Housing for a robot's wrist joint. Zero is where the joint axis z crosses the side port's axis x.

- Gear, 84 mm outside: enters from the mouth at z −56.7 and seats at −26.5, on twelve M3 screws, 76 mm circle, first at 15°. Its 4 mm lead hole is on that circle at 240°.
- Shaft seal, 32 × 4: just above that seat.
- Stator, 60 mm: z −15.5 to −1.5, bonded.
- Bearing plate, 82.4 mm: seats at z 6, four M3 at radius 35, at 30°, 150°, 210° and 330°.
- Cap: its rim follows an arc through z 15, 34 and 49 at x −45.5, 0 and 45.5.
- Port: seam at x 57.85, the housing's face 0.2 mm behind it. The next link's twenty V teeth, their flanks at 30° to the seam, need hollows that reach 1.1 mm behind the seam (0.9 mm deep from the face), radii 29.5 to 35.5, the one on the cap's side (+z) 2 mm wider. A 30° V-clamp, 33.5 mm in inner radius, grips the seam.

Wires run from cap to port. Load 85 N m, outside 94 mm at most, IP54. 10,000 a year.

The wires need an open room round the stator's seat that turns the corner into the port. No steel core could be drawn from it, so I cast the housing in a gravity die on a sand core. A356 can then be heat treated, and the seats are machined and the outside painted.

The barrel is 91 mm across with 3.5 mm walls. A partition divides gear from motor. It is 10 mm thick at the gear's screws, so each M3 holds by more than three diameters. At 4 kN each, the twelve carry 12 × 4 × 0.15 × 38 = 274 N m by friction, well over 85.

The stator sits in a sleeve with a 3.5 mm wall and four ribs that take the bearing plate's screws. The two ribs away from the port also tie it to the barrel; the two toward the port end in the wires' room and stand on the partition alone.

The clamp groove cuts deepest into the port's neck. I leave about 4 mm of wall there, with 0.75 mm radii, on an end wall of 5 mm. Bent with 85 N m, the neck sees about 8 MPa before the notch.

The part in build123d (millimetres):

```python
"""Small housing."""

import math
from functools import cache
from types import SimpleNamespace
from build123d import *

WRIST_2 = 119.85


class Module(SimpleNamespace):
    """The sizes of one joint module. Its z runs from the output to the cap, its x to the side port."""

    __hash__ = object.__hash__

    def __init__(s, **sizes):
        super().__init__(**sizes)
        s.neck_r = s.lip_r - s.lip_high
        s.port_bore_r = s.neck_r - s.wall
        s.throat_r = s.neck_r - s.neck_wall
        s.clamp_r = s.r - BAND_SUNK - BAND_THICK
        s.sleeve_r = s.stator_r + s.wall
        s.rib_r = s.stator_r + 5
        s.plate_r = s.r - s.wall - 0.8
        s.gasket_r = s.r - GASKET_INSET
        s.star_seat_r = s.circlip[0] / 2
        s.gear_bore_r = s.gear_r + 0.04
        s.rated = round(s.torque * RATIO * EFFICIENCY)
        s.cam_seat_r = s.bearing[0] / 2 + 0.5
        # levels along z, from the output upward
        s.mouth = -s.out + s.band / 2 + SLIDE_THICK
        s.gear_face = -s.out + s.flange
        s.ring_face = s.mouth + SLIDE_LIP + 0.3
        s.gear_heads = s.ring_face + s.screw + 0.3
        s.flange_heads = -s.out + s.screw + 0.5
        s.front_bearing = s.gear_face + PILOT
        s.nose = s.front_bearing - SNAP_THICK - SNAP_EDGE
        s.cam = s.gear_face + GEAR_PLATE + 1
        s.race = s.cam + 2
        s.key = s.cam + (s.face - 1) / 2
        s.gear_seat = s.gear_face + s.gear_long
        s.ring_back = s.gear_seat - SPLINE_FLANGE
        s.floor = s.gear_seat + s.partition
        s.ledge = s.floor + SCREW_LEDGE
        s.stack_low = s.floor + 1.5 + s.winding
        s.stack_high = s.stack_low + s.stack
        s.shelf = s.stack_high + s.winding + 3
        s.deck = s.shelf + PLATE_THICK
        s.rear_bearing = s.deck - PLATE_SHOULDER - WAVE_ROOM - s.bearing[2]
        s.clutch = s.deck + CLUTCH_CLEAR
        s.star = s.clutch + CLUTCH_PLATE + LINING
        s.clutch_top = s.star + STAR_THICK + LINING + CLUTCH_PLATE
        s.disc_top = s.clutch_top + s.disc[3] - DISC_SQUEEZE * (s.disc[3] - s.disc[2])
        s.clip = s.disc_top + CLUTCH_SHIM
        s.board = s.deck + SPACER
        s.shaft_end = s.board - READ_HEAD - READER_GAP - CODE_RING_WEB
        s.solenoid_r = s.brake_r + ROD_OFFSET


TEETH, FLANK, KEY_TOOTH, TOOTH_CLEAR, SEAM_GAP = 20, 30, 2, 0.3, 0.2  # one tooth is KEY_TOOTH wider
SLOPE = math.tan(math.radians(FLANK))
BAND_THICK = 1.2
BAND_SUNK = 0.2
PORT_SUNK = 0.4
SLIDE_THICK = 0.8
SLIDE_LIP = 2
CAST_STOCK = 1.2
CAST_FILLET = 3  # the castings are A356-T6, which endures about 80 MPa and yields at 185
SCREW_LEDGE = 5  # thickens the partition under the gear's screws, so that they hold by 2.5 diameters or more
RATIO = 101
EFFICIENCY = 0.7
GEAR_SCREWS = 12
GEAR_PLATE = 9
SPLINE_FLANGE = 3
PILOT = 2
STATOR_RIM = 2
PLATE_THICK = 6
PLATE_SHOULDER = 1.5
WAVE_ROOM = 0.8
SNAP_THICK = 1.2
SNAP_EDGE = 1.2
CODE_RING_WEB = 1
READ_HEAD = 2
READER_GAP = 0.7
STAR_THICK = 2
CLUTCH_CLEAR = 0.5
CLUTCH_PLATE = 1.2
LINING_SHEET = 0.5
LINING_BOND = 0.06
LINING = LINING_SHEET + LINING_BOND  # with its glue line and the plate's zinc
DISC_SQUEEZE, CLUTCH_SHIM = 0.7, 0.3  # each stack is gauged and gets 0 to 0.6 of shim, which sets the disc within 0.05 on the flat top of its curve
ROD_OFFSET = 1.5
SPACER = 14
READER_LEAD_ANGLE = 240
LEAD_HOLE = 4
GASKET_INSET = 2.5
PITCH = {2.5: 0.45, 3: 0.5, 4: 0.7, 5: 0.8, 6: 1}
SMALL = Module(
    name="Small", r=45.5, out=62, port=WRIST_2 - 62, band=9,
    seam=(15, 34, 49), crown=57, tilt=3, dome=400, cap_edge=12, cap_lip=4.5, recess=7,
    post_r=38, posts={60: 35, 180: 30, 300: 35},
    wall=3.5, lip_r=35.5, lip_high=2.5, lip_tip=1.5, tooth=1.1, clamp_screw=(3, 12), clamp_screw_r=40, clamp_seat=5,
    end_wall=5, neck_wall=4, root=0.75,
    gear=20, gear_peak=107, gear_r=42, gear_long=29, bolt_r=38, race_r=32.5, roller=3.2, pitch_r=25.5, face=9,  # its rings are made to the arm's drawing, 84 across for the catalogue's 90
    screw=3, gear_screw=35, flange=6.5, flange_bolt_r=22.5, flange_screw=8, partition=5,
    stator_r=30, gap_r=21.5, rotor_r=16.5, stack=14, stator_tooth=3.3, yoke=1.8, winding=4.5, torque=0.65, rpm=3100, amps=4,
    bearing=(20, 32, 7), seal=(24, 32, 4), shaft_bore=15.5, guard=14, plate_screw=3, ribs=(30, 150, 210, 330),
    circlip=(18, 1.2, 17), flats=17.1, clutch_r=16, shim=25, arms=4, disc=(28, 18.3, 0.4, 1),  # 85 N: the brake slips at 0.8 N m, 85 at the joint
    brake_r=24.5, code_r=19, board_r=34, spacer_r=29, ties=dict(shaft=60, port=300), peak=56, speed=180,
    grams=dict(outer=340, output=270, rollers=9, spline=65, cam=85, stack=95, windings=75, rotor=68, bearing=18))


def polar(r, angle, z=0):
    return Vector(r * math.cos(math.radians(angle)), r * math.sin(math.radians(angle)), z)


UP = (Align.CENTER, Align.CENTER, Align.MIN)


def outline(points):
    """A closed sketch. A third number rounds that corner, or chamfers it if it is negative."""
    with BuildSketch() as sketch:
        with BuildLine():
            Polyline(*[p[:2] for p in points], close=True)
        make_face()
        for x, y, size in (p for p in points if len(p) == 3):
            corner = sketch.vertices().sort_by_distance((x, y, 0))[0]
            fillet(corner, size) if size > 0 else chamfer(corner, -size)
    return sketch.sketch


def section(points):
    """A half section (radius, z), ready to be revolved about z."""
    return Plane.XZ * outline(points)


def ring(inner, outer, low, high, edge=0):
    """The half section of a plain ring, with its corners chamfered by edge."""
    return [(*p, -edge) if edge and p[0] else p for p in ((inner, low), (outer, low), (outer, high), (inner, high))]


def mirrored(points):
    """An outline's half and its mirror image across the y axis."""
    return [*points, *[(-p[0], *p[1:]) for p in reversed(points)]]


def circle_of(r, count, z=0, start=0):
    return [polar(r, start + k * 360 / count, z) for k in range(count)]


def holes(kind, d, depth, way, places, through=False, pitch=None):
    """A pattern of like holes (drill, ream, tap or sink) that start at the places and run along way."""
    return SimpleNamespace(kind=kind, d=d, depth=depth, way=Vector(way), places=[Vector(p) for p in places], through=through, pitch=pitch)


def drills(patterns):
    """The room that patterns of holes take. Under a blind thread the core hole goes on for two pitches."""
    rooms = []
    for h in patterns:
        pitch = h.pitch or PITCH.get(h.d)
        for place in h.places:
            rooms.append(Solid.make_cylinder(h.d / 2, h.depth, Plane(place, z_dir=h.way)))
            if h.kind == "tap" and not h.through:
                rooms.append(Solid.make_cylinder((h.d - pitch) / 2, h.depth + 2 * pitch, Plane(place, z_dir=h.way)))
    return rooms


def lip(s, seam=0, way=1):
    """The half section of a seam's flange, from its bore over the clamp's lip to the root of its neck."""
    steps = ((s.port_bore_r, SEAM_GAP), (s.lip_r, SEAM_GAP), (s.lip_r, s.lip_tip), (s.neck_r, s.lip_tip + s.lip_high * SLOPE), (s.neck_r, s.band / 2))
    return [(r, seam + way * z) for r, z in steps]


def tooth_half_width(s, z, k):
    return (s.tooth - z) / SLOPE + (KEY_TOOTH / 2 if k == 0 else 0)


@cache
def seam_teeth(s, hollows=False):
    """The teeth of a seam, pointing up from z = 0, or the hollows that they seat in. They touch on their flanks only."""
    top = s.tooth if hollows else s.tooth - TOOTH_CLEAR
    with BuildPart() as teeth:
        for k in range(TEETH):
            flanks = mirrored([(tooth_half_width(s, z, k), z) for z in (-SEAM_GAP, top)])
            extrude(Rot(0, 0, k * 360 / TEETH) * (Plane.YZ.offset(s.port_bore_r - 1) * outline(list(dict.fromkeys(flanks)))), s.lip_r - s.port_bore_r + 2, dir=polar(1, k * 360 / TEETH))
        if not hollows:
            revolve(section(ring(s.port_bore_r, s.lip_r, -1, s.tooth)), Axis.Z, mode=Mode.INTERSECT)
    return teeth.part


def port_seam(port):
    """The seam of a side port: z points into the housing, x through the wide hollow."""
    return Plane((port, 0, 0), (0, 0, 1), (-1, 0, 0)).location


def seam_arc(s):
    """The centre and radius of the curved seam between housing and cap, in x and z."""
    arc = Edge.make_three_point_arc(*zip((-s.r, 0, s.r), s.seam))
    return arc.arc_center, arc.radius


def on_seam(s, x):
    centre, radius = seam_arc(s)
    return centre.Y + math.sqrt(radius ** 2 - (x - centre.X) ** 2)


@cache
def under_seam(s, lift=0):
    """All that lies under the curved seam between housing and cap."""
    far = 3 * s.r
    back, middle, front = [(x, on_seam(s, x) + lift) for x in (-s.r - 6, 0, s.r + 6)]
    with BuildPart() as room:
        with BuildSketch(Plane.XZ):
            with BuildLine():
                ThreePointArc(back, middle, front)
                Polyline(front, (far, front[1]), (far, -far), (-far, -far), (-far, back[1]), back)
            make_face()
        extrude(amount=far, both=True)
    return room.part


def port_neck(s, end):
    """The side port out to x = end, with the blend that sweeps it into the barrel: tight in the crotches, broad on the flanks."""
    r, count = s.r - PORT_SUNK, 48
    crotch = 0.9 * (min(s.port - s.band / 2, -s.mouth) - s.r)

    def hoop(place):
        points = []
        for k in range(count):
            up, side, _ = polar(1, k * 360 / count)
            mitre, reach = math.hypot(up, 0.15 * side), crotch + 0.36 * s.r * side ** 2
            on_port, corner = Vector(mitre * (r + reach), r * side, r * up), Vector(mitre * r, r * side, r * up)
            on_barrel = Vector(up ** 2 / mitre * (r - 0.3), (r - 0.3) * side, (r + reach) * up)
            points.append(place(on_port, corner, on_barrel))
        return Wire([Edge.make_spline(points, periodic=True, parameters=list(range(count + 1)))])

    blend = [hoop(lambda a, b, c: a * (1 - t) ** 2 + b * 2 * t * (1 - t) + c * t * t) for t in (0, 0.25, 0.5, 0.75, 1)]
    mouth, root = hoop(lambda a, b, c: Vector(end, a.Y, a.Z)), hoop(lambda a, b, c: Vector(-5, 0.8 * c.Y, 0.8 * c.Z))
    skins = [Shell.make_loft(hoops) for hoops in ([mouth, blend[0]], blend, [blend[-1], root])]
    return Solid(Shell([Face(mouth), *[face for skin in skins for face in skin.faces()], Face(root)]))


def housing_skin(s, port, stock=0):
    """The solid T of barrel and side port, with stock on its mouth."""
    with BuildPart() as skin:
        Cylinder(s.r, 4 * s.r, rotation=(0, 0, 180))
        add(port_neck(s, port + 15))
        with Locations((port - s.band / 2, 0, s.mouth - stock)):
            Box(5 * s.r, 5 * s.r, 5 * s.r, align=(Align.MAX, Align.CENTER, Align.MIN), mode=Mode.INTERSECT)
        add(under_seam(s), mode=Mode.INTERSECT)
    return skin.part


def neck_bore(s):
    """Half section of a cast port's bore, from its seam inward: the neck thickens behind the hollows"""
    return [(s.port_bore_r, SEAM_GAP), (s.port_bore_r, s.lip_tip), (s.throat_r, s.band / 2 - 1)]


def port_room(s, seam, *inner_end):
    """A port's cored bore, and what follows it in half section"""
    with BuildPart() as room:
        revolve(section([(0, -5), (s.port_bore_r, -5), *neck_bore(s)[1:], *inner_end, (0, inner_end[-1][1])]), Axis.Z)
    return seam * Rot(0, 0, 180) * room.part


def gear_bell(s, port):
    """The plan of the bell round the gear. Where it nears the port's end wall, a web joins them and ends in two fillets"""
    end, bell = port - s.band / 2 - s.end_wall, s.r - 0.5
    with BuildSketch() as plan:
        if end - bell >= 2 * CAST_FILLET:
            Circle(bell)
        else:
            toe = polar(bell, math.degrees(math.acos((end - CAST_FILLET) / (bell + CAST_FILLET))))
            with BuildLine():
                RadiusArc((-bell, 0), toe, bell)
                blend = RadiusArc(toe, (end, toe.Y * (1 + CAST_FILLET / bell)), -CAST_FILLET)
                Polyline(blend @ 1, (end, s.r), (port + 5, s.r), (port + 5, 0))
                mirror(about=Plane.XZ)
            make_face()
    return plan.sketch


def housing_room(s, port):
    """The cored room round the stator's sleeve, open to the cap and to the port"""
    inside, bore = s.band / 2 + s.end_wall, s.r - PORT_SUNK - s.wall
    with BuildPart() as room:
        with Locations((0, 0, s.ledge)):
            Cylinder(s.r - s.wall, s.crown + 10 - s.ledge, align=UP, rotation=(0, 0, 180))
        add(port_room(s, port_seam(port), (s.throat_r, inside, s.wall / 2), (bore, inside, 2 * s.wall), (bore, port)))
        extrude(Pos(0, 0, s.ledge) * gear_bell(s, port), s.out, dir=(0, 0, -1), mode=Mode.SUBTRACT)
        add(port_room(s, port_seam(port), (s.throat_r, min(port - s.r, inside), CAST_FILLET)))
        with BuildSketch(Plane.XY.offset(s.ledge)) as sleeve:  # sleeve, with a rib for each screw of the rear plate
            Circle(s.sleeve_r)
            with Locations(*[Rot(0, 0, angle) for angle in s.ribs]):
                Rectangle(s.r - s.wall / 2, 2 * s.plate_screw + 1, align=(Align.MIN, Align.CENTER))
            fillet([v for v in sleeve.vertices() if abs(v.Y) > 1 and abs(math.hypot(v.X, v.Y) - s.sleeve_r) < 0.01], 2)
        extrude(amount=s.shelf + CAST_STOCK - s.ledge, mode=Mode.SUBTRACT)
    return room.part


def housing_bores(s):
    """Half section of the seats for gear, shaft seal and stator"""
    seal_r, seal_top, rim_r = s.seal[1] / 2, s.gear_seat + s.seal[2], s.stator_r - STATOR_RIM + 0.5
    return [(0, s.mouth), (s.gear_bore_r + 0.5, s.mouth), (s.gear_bore_r, s.mouth + 0.5), (s.gear_bore_r, s.gear_seat), (seal_r, s.gear_seat, -0.5), (seal_r, seal_top), (seal_r - 2, seal_top),
            (seal_r - 2, s.floor), (rim_r, s.floor), (rim_r, s.stack_low), (s.stator_r, s.stack_low), (s.stator_r, s.shelf - 0.5), (s.stator_r + 0.5, s.shelf),
            (s.plate_r + 0.4, s.shelf), (s.plate_r + 0.4, s.shelf + 2), (0, s.shelf + 2)]


def gear_bolts(s, z):
    return circle_of(s.bolt_r, GEAR_SCREWS, z, 180 / GEAR_SCREWS)


def housing_holes(s):
    return [holes("tap", s.screw, s.ledge - s.gear_seat, (0, 0, 1), gear_bolts(s, s.gear_seat), through=True),
            holes("drill", LEAD_HOLE, s.ledge - s.gear_seat, (0, 0, 1), [polar(s.bolt_r, READER_LEAD_ANGLE, s.gear_seat)], through=True),
            holes("tap", s.plate_screw, 8, (0, 0, -1), [polar(s.rib_r, a, s.shelf) for a in s.ribs])]


def seam_neck(s):
    """A neck with its lip and hollows, to stand on a cast end wall; z points into the casting."""
    shoulder = s.band / 2
    with BuildPart() as neck:
        revolve(section([*lip(s)[1:-2], *[(*corner, s.root) for corner in lip(s)[-2:]], (s.lip_r, shoulder), (s.lip_r, shoulder + 1), (s.throat_r, shoulder + 1), *neck_bore(s)[::-1]]), Axis.Z)
        add(seam_teeth(s, hollows=True), mode=Mode.SUBTRACT)
    return neck.part


s = SMALL
port = SMALL.port

with BuildPart() as part:
    add(housing_skin(s, port))
    add(housing_room(s, port), mode=Mode.SUBTRACT)
    add(port_seam(port) * seam_neck(s))
    revolve(section(housing_bores(s)), Axis.Z, mode=Mode.SUBTRACT)
    add(drills(housing_holes(s)), mode=Mode.SUBTRACT)

result = part.part
```
